A bench coater spins wafers at up to 7,000 rpm; this part catches the thrown photoresist, leads it to one drain, and lifts out by hand to be washed in PGMEA or isopropanol. Measured down from the deck's top face, it rests on the deck round a 198.5 mm opening, is centred by a well of 196.4 mm bore and 37 mm depth, whose rim stands 1 mm down, clear of the flange's bend, and stays within lid walls 210 mm apart. It carries a splash ring of 192 mm outside diameter, whose lower outer edge has a 0.3 mm, 45° chamfer and stands 5 mm down; a central collar of 43.9 mm, whose shoulder meets the underside at 30.2 mm; and a spout with a 16.9 mm neck at radius 81 mm, 208° anticlockwise from the right, whose shoulder meets the underside at 33.1 mm and whose top leans 3° outward (150 a year).

Thrown resist must run to one drain, and the part must stand solvents and come out by hand. I spin it from 1.2 mm stainless 304: at 150 a year a former is tooling enough, and floor, wall and flange come out without a seam.

- **Floor:** flat to radius 25 mm for the collar, then falling 3° to the wall, which sets it square to the leaning spout. The 17 mm drain hole ends 4.5 mm from the wall, so about 4.5 × tan 3° = 0.2 mm of liquid can stay.
- **Wall:** 188 mm inside, opening at a 45° step to 193 mm. The ring's chamfer sits on the step, which centres it, with 0.5 mm round its skirt. Outside, 195.4 mm leaves 0.5 mm a side in the well.
- **Flange:** 205 mm overlaps the opening by 3.25 mm a side, so it still covers the gap all round when the bowl is pushed over. Its rim is chamfered 0.3 mm for the hands.

The model, in OpenSCAD:

```openscad
// Bowl. Spun in one piece with its flange, the splash ring's step and a coned floor. Origin: the middle of its underside.

$fn = 96;
SPIN_FN = 180;  // facets round the bowl
BEND_STEP = 12;  // degrees to a facet in a bend

CABINET_H = 240;
SHEET_EDGE = 0.3;
FOOT_H = 10;
BASE_T = 10;
FLOOR_Z = FOOT_H + BASE_T;
DECK_Z = FLOOR_Z + CABINET_H;
BOWL_BORE = 188;
BOWL_DEPTH = 29;
BOWL_FLANGE_D = 205;
BOWL_T = 1.2;
BOWL_R = 1.5;
// the floor falls from a flat land round the collar to a gutter along the wall
FLOOR_FALL = 3;
BOWL_LAND_R = 25;
FLOOR_SLOPE = tan(FLOOR_FALL);
BOWL_Z = DECK_Z - BOWL_DEPTH - BOWL_T;
COLLAR_D = 44;
RING_D = 192;
RING_GAP = 0.5;
RING_Z = DECK_Z - 5;  // its skirt stands by its chamfer on a 45 degree step inside the bowl
REGISTER_R = RING_D / 2 + RING_GAP;
SEAT_H = RING_Z + SHEET_EDGE - BOWL_Z;
BOWL_H = BOWL_DEPTH + 2 * BOWL_T;
// the wetted face, from the rim in
BOWL_FACE = [
    [BOWL_FLANGE_D / 2, BOWL_H],
    [REGISTER_R, BOWL_H],
    [REGISTER_R, SEAT_H + RING_GAP],
    [BOWL_BORE / 2, SEAT_H - (RING_D - BOWL_BORE) / 2],
    [BOWL_BORE / 2, BOWL_T - (BOWL_BORE / 2 - BOWL_LAND_R) * FLOOR_SLOPE],
    [BOWL_LAND_R, BOWL_T],
    [COLLAR_D / 2, BOWL_T]
];
WASTE_R = 81;
WASTE_ANGLE = 208;
SPOUT_HOLE = 17;

// The unit normal on the left of the line from a to b.
function left(a, b) = let (d = b - a) [-d.y, d.x] / norm(d);

// One skin of a bent sheet, at a depth to the left of the path; both skins share the centre of each bend.
function skin(path, thickness, radius, depth) =
    let (last = len(path) - 1)
    [
        path[0] + depth * left(path[0], path[1]),
        for (k = [1 : last - 1])
            let (
                before = left(path[k - 1], path[k]),
                after = left(path[k], path[k + 1]),
                start = atan2(before.y, before.x),
                turn = atan2(cross(before, after), before * after),
                offs = turn > 0 ? radius + thickness : -radius,
                centre = path[k] + offs * (before + after) / (1 + before * after),
                steps = ceil(abs(turn) / BEND_STEP)
            )
            for (i = [0 : steps])
                let (angle = start + turn * i / steps)
                centre + (depth - offs) * [cos(angle), sin(angle)],
        path[last] + depth * left(path[last - 1], path[last])
    ];

// The section of a bent sheet, which lies on the left of the path; radius is that inside each bend.
module folded(path, thickness, radius) {
    face = skin(path, thickness, radius, 0);
    back = skin(path, thickness, radius, thickness);
    polygon(concat(face, [for (i = [len(back) - 1 : -1 : 0]) back[i]]));
}

// Where a drain lies in a floor that falls from that land; its z axis is square to the floor.
module drain_place(r, angle, land_r, land_h) {
    rotate([0, 0, angle])
        translate([r, 0, land_h - (r - land_r) * FLOOR_SLOPE])
            rotate([0, FLOOR_FALL, 0])
                children();
}

module bowl() {
    difference() {
        rotate_extrude($fn = SPIN_FN)
            difference() {
                folded(BOWL_FACE, BOWL_T, BOWL_R);
                // chamfers on the rim
                for (z = [BOWL_H - BOWL_T, BOWL_H])
                    translate([BOWL_FLANGE_D / 2, z])
                        circle(r = SHEET_EDGE, $fn = 4);
            }
        drain_place(WASTE_R, WASTE_ANGLE, BOWL_LAND_R, BOWL_T)
            translate([0, 0, -2 * BOWL_T])
                cylinder(d = SPOUT_HOLE, h = 3 * BOWL_T);
    }
}

bowl();
```
